Staff operate a waiter robot from a panel in its back, which must take a 100 N slap on the stop button. It fits between two level steel plates of the robot's mast, the lower one's top 847 mm and the upper one's underside 1080 mm above the floor, each with 4.5 mm holes 40 mm to either side of centre and 72 mm behind the robot's axis. The panel's outer face stands 92 mm behind that axis and carries a 420 g touchscreen centred at 1002 mm, with M4 threads on a 75 mm square and its cable in the middle; two buttons for 22 mm holes, 32 mm to either side at 895 mm; and one for a 16 mm hole, central at 920 mm. The buttons reach 36 mm in behind the face. Yearly need: 150.

A channel suits the two level plates: one upright face with both ends bent forward, each screwed to its plate. It is 3 mm aluminium sheet, laser cut and bent twice, 232 mm high and 140 wide. The screen is wider than that, but its threads are only 75 mm apart. The plates are 233 mm apart, and a channel of that full height would have no play: a bend or weld slightly out would keep it from going in. So its upper flange lies 1 mm under the upper plate, and shims at the two upper screws fill the gap.

The flanges run 30 mm forward of the outer face, which takes them past the mounting holes. M4 clinch nuts pressed into them let the panel be screwed on from outside the channel, up through the lower plate and down through the upper.

A slap on the stop button lands 48 mm above the lower plate, so 100 N bends the panel with 100 x 48 x 184 / 232 = 3.8 N m. Between the two 22.5 mm holes and the edges 95 mm of width is left, and the stress is 27 MPa. A 30 mm hole behind the screen passes its cable.

CAD program (CadQuery, mm):

```python
"""Back panel."""

import cadquery as cq

SIDES = (1, -1)  # the robot's own left (+x), then its right


def pair(x, y=0):
    return [(side * x, y) for side in SIDES]


def four(x, y):
    return pair(x, -y) + pair(x, y)


def about(middle, points):
    return [(middle[0] + x, middle[1] + y) for x, y in points]


CLEAR = {3: 3.4, 4: 4.5, 5: 5.5, 6: 6.6, 8: 9}
CLINCH_HOLE = 5.4
SHEET = 2  # thickness of the mast's plates
WAIST_Z = 845
CHEST_Z = 1080
PANEL_W, PANEL_T, PANEL_Y, PANEL_FLANGE, PANEL_SCREWS = 140, 3, 92, 30, pair(40, 72)
PANEL_PLAY = 1  # under the upper plate, filled with shims at the screws
SCREEN_Z = 1002
VESA = four(37.5, 37.5)
BUTTON_X = 32
BUTTON_Z = 895
BUTTON_HOLE = 22.5
RELEASE_AT = (0, 920)
RELEASE_HOLE = 16.5

STOP_AT, POWER_AT = pair(BUTTON_X, BUTTON_Z)

low, top = WAIST_Z + SHEET, CHEST_Z - PANEL_PLAY

# every bend has one thickness of radius inside
inside = (
    cq.Workplane("XY", origin=(0, PANEL_Y - PANEL_T, low + PANEL_T))
    .box(PANEL_W + 2, PANEL_FLANGE, top - low - 2 * PANEL_T, centered=(True, False, False))
    .translate((0, -PANEL_FLANGE, 0))
    .edges("|X and >Y")
    .fillet(PANEL_T)
)
panel = (
    cq.Workplane("XY", origin=(0, PANEL_Y - PANEL_FLANGE, low))
    .box(PANEL_W, PANEL_FLANGE, top - low, centered=(True, False, False))
    .edges("|X and >Y")
    .fillet(2 * PANEL_T)
    .cut(inside)
)

# on the back panel's face: x across, y the height
face = cq.Workplane("XZ", origin=(0, PANEL_Y, 0))
for points, d in (
    ([STOP_AT, POWER_AT], BUTTON_HOLE),
    ([RELEASE_AT], RELEASE_HOLE),
    (about((0, SCREEN_Z), VESA), CLEAR[4]),
    ([(0, SCREEN_Z)], 30),
):
    panel = panel.cut(face.pushPoints(points).circle(d / 2).extrude(PANEL_T + 1))

# through both flanges
screws = (
    cq.Workplane("XY", origin=(0, 0, low - 1))
    .pushPoints(PANEL_SCREWS)
    .circle(CLINCH_HOLE / 2)
    .extrude(top - low + 2)
)
panel = panel.cut(screws)

result = panel
```
